- The axle of one toy wheel, which a child of five screws in and out many times.
- Datum: the seat on the toy's body, with distances counted outward.
- Wheel: a hub with a 9.9 mm bore, 14.1 mm long. On most places the body's wall stands 0.4 mm proud of the seat and stops the hub there. The hub's well for the head is 15.5 mm across.
- Body: behind the seat a plain bore of 7.2 mm, 2.5 mm deep and flared to 7.7 mm at its mouth, then a thread of 7 mm by 1.5 mm pitch. The hole is 16 mm deep at the shallowest, and open behind there.
- Driver: a cross blade 7.6 mm wide with wings 1.6 mm thick; its thin end is 3.2 mm long.
- Torque: up to 1.5 N m. The wheel must still turn freely.
- Drops from 850 mm.
- 1,200,000 a year.

A wheel stays free only if the bolt tightens on something other than the hub. So the bolt has a shoulder: a journal 9.5 mm across and 15 mm long, which bottoms on the seat. Hub and wall take up 14.5 mm, which leaves 0.5 mm of end play.

PA6 is tough and slides well on the hub. At 1.5 N m the shoulder carries about 700 N on 24 mm², or 29 MPa. By estimate the thread twists off at 1.8 N m, which needs testing.

Behind the shoulder the shank keeps its full 7 mm instead of a relief groove, because that is where a wheel's load bends it. The shank reaches 16 mm beyond the shoulder, and its last 13.7 mm are threaded.

The head is a hexagon, 11 mm across flats, with a cross recess 3 mm deep. The bolt is moulded lying; slides form the recess and 2.4 mm cores that thin the thick middle. The thread is chased afterwards, so no parting line crosses it.

CAD program (build123d, mm):

```python
"""Wheel bolt. The origin is under the head, 15 mm outward of the seat on the body; z points outward."""

from math import atan2, cos, radians, sin, tan
from build123d import *

WALL = 1.5
DRAFT = 1
FINE = 0.7
HEAD_AF = 11
HEAD_H = 4.5
CROSS_L = 8.4
CROSS_W = 2.2
CROSS_DEEP = 3
THREAD = 7
BOLT_CORE = 2.4
JOURNAL = 9.5
JOURNAL_L = 15
WHEEL_THREAD_L = 16
SHORT_L = 18
TOP = Plane.XY
ADD = Mode.ADD
CUT = Mode.SUBTRACT
TOOL = Mode.PRIVATE


def sketch(points, inset=0):
    """A closed outline through corners (u, v) or (u, v, radius), drawn inset inside them."""
    if sum(a[0] * b[1] - b[0] * a[1] for a, b in zip(points, [*points[1:], points[0]])) < 0:
        points = points[::-1]
    corners, arcs = [Vector(p[0], p[1]) for p in points], []
    for k, here in enumerate(corners):
        come, go = (here - corners[k - 1]).normalized(), (corners[(k + 1) % len(corners)] - here).normalized()
        turn = atan2(come.cross(go).Z, come.dot(go))
        side = 1 if turn > 0 else -1
        inward = Vector(-come.Y - go.Y, come.X + go.X).normalized()
        tip = here + inward * (inset / cos(turn / 2))
        r = max(points[k][2] - side * inset, 0.3) if len(points[k]) > 2 and points[k][2] else 0
        reach = r * tan(abs(turn) / 2)
        arcs.append((tip - come * reach, tip + inward * (side * r * (1 / cos(turn / 2) - 1)), tip + go * reach, r))
    edges = []
    for (start, mid, end, r), following in zip(arcs, [*arcs[1:], arcs[0]]):
        if r:
            edges.append(Edge.make_three_point_arc(start, mid, end))
        if (following[0] - end).length > 1e-5:
            edges.append(Edge.make_line(end, following[0]))
    return Face(Wire(edges))


def both_sides(half):
    """The outline whose half at u > 0 is given."""
    return [*half, *[(-p[0], *p[1:]) for p in half[::-1] if p[0]]]


def polar(r, angle, centre=(0, 0)):
    return (centre[0] + r * cos(radians(angle)), centre[1] + r * sin(radians(angle)))


def hexagon(af, centre=(0, 0), turn=0, r=0):
    return [(*polar(af / 2 / cos(radians(30)), turn + 60 * k, centre), r) for k in range(6)]


def cross(length, width):
    a, b = length / 2, width / 2
    return both_sides([(b, -a), (b, -b), (a, -b), (a, b), (b, b), (b, a)])


def lean(height, draft=DRAFT):
    return abs(height) * tan(radians(draft))


def feature(solid, mode):
    if mode != TOOL:
        add(solid, mode=mode)
    return solid


def pad(plane, points, start, end, mode=ADD, inset=0, draft=DRAFT, edge=0, bevel=0):
    """Extrudes an outline from start to end with draft (negative: it widens); the far edge is rounded or bevelled."""
    levels = [(start, inset), (end, inset + lean(end - start, draft))]
    if bevel:
        knee = end - bevel * (1 if end > start else -1)
        levels[1:] = [(knee, inset + lean(knee - start, draft)), (end, levels[1][1] + bevel)]
    solid = Solid.make_loft([(plane.offset(h) * sketch(points, i)).outer_wire() for h, i in levels], ruled=True)
    if edge:
        solid = solid.fillet(edge, solid.faces().sort_by(Axis(plane.origin, plane.z_dir))[-1 if end > start else 0].edges())
    return feature(solid, mode)


def spin(plane, centre, profile, mode=ADD, inset=0, start=0, arc=360):
    """Revolves a profile of (radius, height) corners about the plane's normal through centre."""
    origin = plane.from_local_coords((*centre, 0))
    radial = plane.x_dir * cos(radians(start)) + plane.y_dir * sin(radians(start))
    section = Plane(origin, radial, radial.cross(plane.z_dir)) * sketch(profile, inset)
    return feature(Solid.revolve(section, arc, Axis(origin, plane.z_dir)), mode)


def rod(plane, centre, d, start, end, mode=ADD, draft=0, edge=0, bevel=0):
    """A round boss or hole, d across at start, with draft towards end (negative: it widens)."""
    r, way = d / 2 - lean(end - start, draft), 1 if end > start else -1
    tip = [(r, end - way * bevel), (r - bevel, end)] if bevel else [(r, end, edge)]
    return spin(plane, centre, [(0, start), (d / 2, start), *tip, (0, end)], mode)


length = JOURNAL_L + WHEEL_THREAD_L
journal = JOURNAL_L

r, top = THREAD / 2, HEAD_H
neck = [(JOURNAL / 2, 0), (JOURNAL / 2, -journal), (r, -journal, 0.4)] if journal else [(r, 0)]
cored = -length / 2 if length > SHORT_L else -0.2
with BuildPart() as bolt:
    pad(TOP, hexagon(HEAD_AF, r=1), 0, top, draft=0, edge=0.4)
    spin(TOP, (0, 0), [(0, 0), *neck, (r, 1 - length), (r - 1, -length), (0, -length)])
    pad(TOP, cross(CROSS_L, CROSS_W), top, top - CROSS_DEEP, CUT, draft=4)
    rod(TOP, (0, 0), BOLT_CORE, -length, cored, CUT, draft=FINE)
    if length > SHORT_L:
        rod(TOP, (0, 0), BOLT_CORE, top - CROSS_DEEP, cored + WALL, CUT, draft=FINE)

result = bolt.part
```
